- Upper of two parallel plates that hold the arm roots of a 10 kg quadcopter; 100 a year, outdoors.
- Datum: centre; x left, y to the tail, mm.
- Arm roots at 45°, 120 out: two M4 each, at (8, 15) and (-8, -15) along and across the arm.
- Battery tray, 108.6 × 206.6, passes through the middle.
- M3 at (±75, ±52), (±28, ±115), (±15.5, 116.5), (±12.5, -115); legs at x ±59.9, ±67.9, ±75.9, y 2 and 22.
- Battery socket 15 × 31 at (68, -26), screws 41 apart along y, into a 3 mm doubler bonded under the plate round the opening; 12 mm grommet hole at (-68, -26).
- 1 mm webs with 10 mm tabs: x ±55 at y ±92, ±54, 12; x ±81.5 at y ±58, 12, 38; y ±106.5 at x ±40, ±62.
- Each root loads the plate in its plane with 1 kN. A landing pulls two leg screws, heads 5.5 across, with 2.1 kN each.

The plate has to carry in-plane loads round a large hole, with many accurate holes and no shape out of plane. That suits laser-cut 7075 sheet, anodised, with no tooling.

At 1.5 mm, a root's 1 kN on two M4 screws bears with 500/(4 × 1.5) = 83 MPa. A leg screw's head presses 2,100 N on 14.7 mm², which is 143 MPa. Both are far below the 503 MPa yield. What governs is the landing load on the whole frame: at 1 m/s it stresses the plates to 310 MPa, and at 1.5 m/s to 470, only 7% under yield.

The window is 109 × 207 mm, just over the tray, so the side strips stay as wide as possible. The slots of the inner webs break into its edge, which puts those webs right beside the opening they stiffen.

Between the arms the plate is 168 mm wide. A pad 42 mm wide runs out along each arm to 134 mm from the centre and covers the whole root. Tab slots are 0.25 mm larger than the tabs each way, which leaves room for adhesive.

The model, in FreeCAD:

```python
"""Upper plate."""

import math
import FreeCAD as App
import Part
from FreeCAD import Vector

ARM_Z = 305
ARMS = {"front right": 225, "front left": 315, "rear left": 45, "rear right": 135}
M3_CLEAR = 3.4
M4_CLEAR = 4.5
SHEET = 1.5
PLATE_GAP = 30
FLOOR_Z = ARM_Z - PLATE_GAP / 2
UNDER_Z = FLOOR_Z - SHEET
COLUMNS = [(sx * x, sy * y) for x, y in ((75, 52), (28, 115)) for sx in (1, -1) for sy in (1, -1)]
PLATE_X, PLATE_Y, PLATE_END_X, PAD_HALF = 84, 122, 36, 21
CABLE_HOLE_R, CABLE_HOLE_D, MAIN_HOLE_D = 95, 18, 12
SWITCH_LEAD_AT = (-68, -26)  # for the arming switch's lead, in a 12 mm grommet: its bore of 8 passes the lead's plug, which needs 7
WEB_T = 1
TAB_L = 10
TAB_PLAY = 0.25
WEBS = {  # distance from the centre, half length, and places along it of holes, lower tabs and upper tabs
    "inner": (55, 106, (-88, -66, -22, 0, 22, 66, 88), (-92, -26, 12, 30, 92), (-92, -54, 12, 54, 92)),
    "outer": (81.5, 67, (-50, -28, 44), (-58, -26, 12, 38, 58), (-58, 12, 38, 58)),
    "end": (106.5, 72, (-40, -14, 14, 40), (-62, -27, 27, 62), (-62, -40, 40, 62))}
DECK_SCREW_X = 12.5
DECK_SCREW_Y = -151
RAIL_SCREW_Y = -115
ROOT_R = 120
ROOT_L = 26
ROOT_SCREWS = ((8, 15), (-8, -15))
SKID_X = 180
LEG_Y = 12
SLEEVE_D = 22
SKID_Z = SLEEVE_D / 2
LEG_ANGLE = 22
LEG_TOP = (UNDER_Z - SKID_Z) / math.cos(math.radians(LEG_ANGLE))
LEG_TOP_X = SKID_X - LEG_TOP * math.sin(math.radians(LEG_ANGLE))
LEG_SCREW_X = 8
LEG_SCREW_Y = 10
FOOT_SCREW_X = 15.5
TAIL_BRACE_Y = 116.5
BATTERY_SIZE = (106, 204, 57)
WINDOW_PLAY = 1.5
INLET_AT = (68, -26)
INLET_BODY = (15, 31)
INLET_SCREWS = 41


def grid(width, length, centre=(0, 0)):
    return [(centre[0] + sx * width / 2, centre[1] + sy * length / 2) for sx in (1, -1) for sy in (1, -1)]


def on_arm(angle, r, across=0):
    """The plan position of a point r along an arm."""
    v = App.Rotation(Vector(0, 0, 1), angle).multVec(Vector(r, across, 0))
    return v.x, v.y


def web_place(name, side):
    turn = App.Rotation(Vector(0, 0, 1), 0 if name == "end" else 90)
    return App.Placement(Vector(), turn) * App.Placement(Vector(0, side * WEBS[name][0], 0), App.Rotation())


ROOT_HOLES = [on_arm(angle, ROOT_R + x, y) for angle in ARMS.values() for x, y in ROOT_SCREWS]
LEG_HOLES = [p for side in (1, -1) for p in grid(2 * LEG_SCREW_X, 2 * LEG_SCREW_Y, (side * LEG_TOP_X, LEG_Y))]
BRACE_HOLES = [(side * LEG_TOP_X, LEG_Y + y) for side in (1, -1) for y in (LEG_SCREW_Y, -LEG_SCREW_Y)]
WEB_PLACES = {name: [web_place(name, side) for side in (-1, 1)] for name in WEBS}
INLET_HOLES = [(INLET_AT[0], INLET_AT[1] + s * INLET_SCREWS / 2) for s in (1, -1)]
DECK_HOLES = [(s * DECK_SCREW_X, DECK_SCREW_Y) for s in (1, -1)]
RAIL_HOLES = [(x, RAIL_SCREW_Y) for x, _ in DECK_HOLES]
FOOT_HOLES = [(FOOT_SCREW_X, 0), (-FOOT_SCREW_X, 0)]
TAIL_HOLES = [(x, TAIL_BRACE_Y) for x, _ in FOOT_HOLES]


def round_corners(solid, radius):
    """Fillet the upright edges of a prism."""
    return solid.makeFillet(radius, [e for e in solid.Edges if e.BoundBox.ZLength > SHEET / 2])


def cutter(width, length):
    """A centred block that reaches 1 mm past both faces of the sheet."""
    return Part.makeBox(width, length, SHEET + 2, Vector(-width / 2, -length / 2, -1))


def drills(points, diameter):
    return [Part.makeCylinder(diameter / 2, SHEET + 2, Vector(x, y, -1)) for x, y in points]


def plate_outline():
    """What both frame plates share: the outline with its four root pads, and the holes that run through both."""
    tip = ROOT_R + ROOT_L / 2 + 1
    corner = [(PLATE_X, PLATE_X - PAD_HALF * math.sqrt(2)), on_arm(45, tip, -PAD_HALF), on_arm(45, tip, PAD_HALF), (PLATE_END_X, PLATE_Y)]
    half = [(x, -y) for x, y in corner[::-1]] + corner
    points = [Vector(x, y, 0) for x, y in half + [(-x, y) for x, y in half[::-1]]]
    outline = Part.Face(Part.makePolygon(points + points[:1])).extrude(Vector(0, 0, SHEET))
    outline = round_corners(outline, 6)
    holes = drills(ROOT_HOLES, M4_CLEAR)
    holes += drills(COLUMNS + LEG_HOLES + TAIL_HOLES, M3_CLEAR)
    holes += drills([on_arm(angle, CABLE_HOLE_R) for angle in ARMS.values()], CABLE_HOLE_D)
    holes += drills([on_arm(angle, ROOT_R) for angle in ARMS.values()], 16)
    holes += drills([SWITCH_LEAD_AT], MAIN_HOLE_D)
    return outline.cut(holes)


def tab_places(upper):
    """Where the webs' tabs enter the upper or the lower plate."""
    return [place * App.Placement(Vector(x, 0, 0), App.Rotation())
            for name, web in WEBS.items() for place in WEB_PLACES[name] for x in web[4 if upper else 3]]


def inlet_opening():
    return round_corners(cutter(INLET_BODY[0] + 0.6, INLET_BODY[1] + 0.6), 2)


window = round_corners(cutter(*[size + 2 * WINDOW_PLAY for size in BATTERY_SIZE[:2]]), 4)  # for the battery's tray
slot = cutter(TAB_L + TAB_PLAY, WEB_T + TAB_PLAY)
slots = [slot.transformed(place.toMatrix()) for place in tab_places(True)]
opening = inlet_opening().translated(Vector(*INLET_AT, 0))
screw_holes = drills(INLET_HOLES + BRACE_HOLES + RAIL_HOLES, M3_CLEAR)

plate = plate_outline().cut(window).cut(slots).cut([opening] + screw_holes)

result = plate.removeSplitter()
Part.show(result)
```
